- An inspection camera looks out through the middle of its own ring of LEDs. A clear pane in front covers lamp and lens alike, and throws LED light back at the lens. This part must stop that light.
- Datum: lens axis and the outer face of the lens's glass window, which is 40 mm across and flush with the plate round it.
- The pane's inner face is 18.5 mm in front of the datum.
- The LED board lies 2 to 3.6 mm in front of it, with a 36 mm hole round the lens.
- The lens's view needs 28 mm clear all the way.
- Nothing may press on the pane or scratch the glass. Dry, near warm LEDs.
- One a tool, 12 a year.

Light from the LEDs reaches the lens by way of the pane, so the wall between them has to run from the window almost to the pane. A plain tube does it. At 18 mm long it stops 0.5 mm short, which keeps force off the pane. The pane rests on a printed nylon hood, whose height can be 0.3 mm out: on a low one 0.2 mm is still left. A gap of 0.1 mm would leave almost no slit for light, but on a low hood the tube would stand 0.2 mm too high, and the pane's screws would press it against the glass. Light that slips through the slit of 0.5 mm runs too flat to fall within the lens's view.

The board's hole can hold it in place: 35.6 mm outside in a 36 mm hole keeps it centred within 0.2 mm, without a screw or glue. The bore is 32 mm, clear of the view by 2 mm all round, and the wall of 1.8 mm is stiff enough to turn.

Black acetal lets no light through and is soft against the glass on which it stands. It is turned from tube, which wastes little, and 0.3 mm chamfers take the sharp edges off both ends.

CAD program (OpenSCAD, mm):

```openscad
// Lamp baffle.

$fn = 96;

LAMP_BORE = 34;
HOOD_FOOT = 18.5;

module ring(bore, d, length, edge = 0.3) {
    ri = bore / 2;
    ro = d / 2;
    rotate_extrude()
        polygon([
            [ri + edge, 0],
            [ro - edge, 0],
            [ro, edge],
            [ro, length - edge],
            [ro - edge, length],
            [ri + edge, length],
            [ri, length - edge],
            [ri, edge]
        ]);
}

module lamp_baffle() {
    ring(LAMP_BORE - 2, LAMP_BORE + 1.6, HOOD_FOOT - 0.5);  // clear of the pane, even on a printed hood that is 0.3 low
}

lamp_baffle();
```
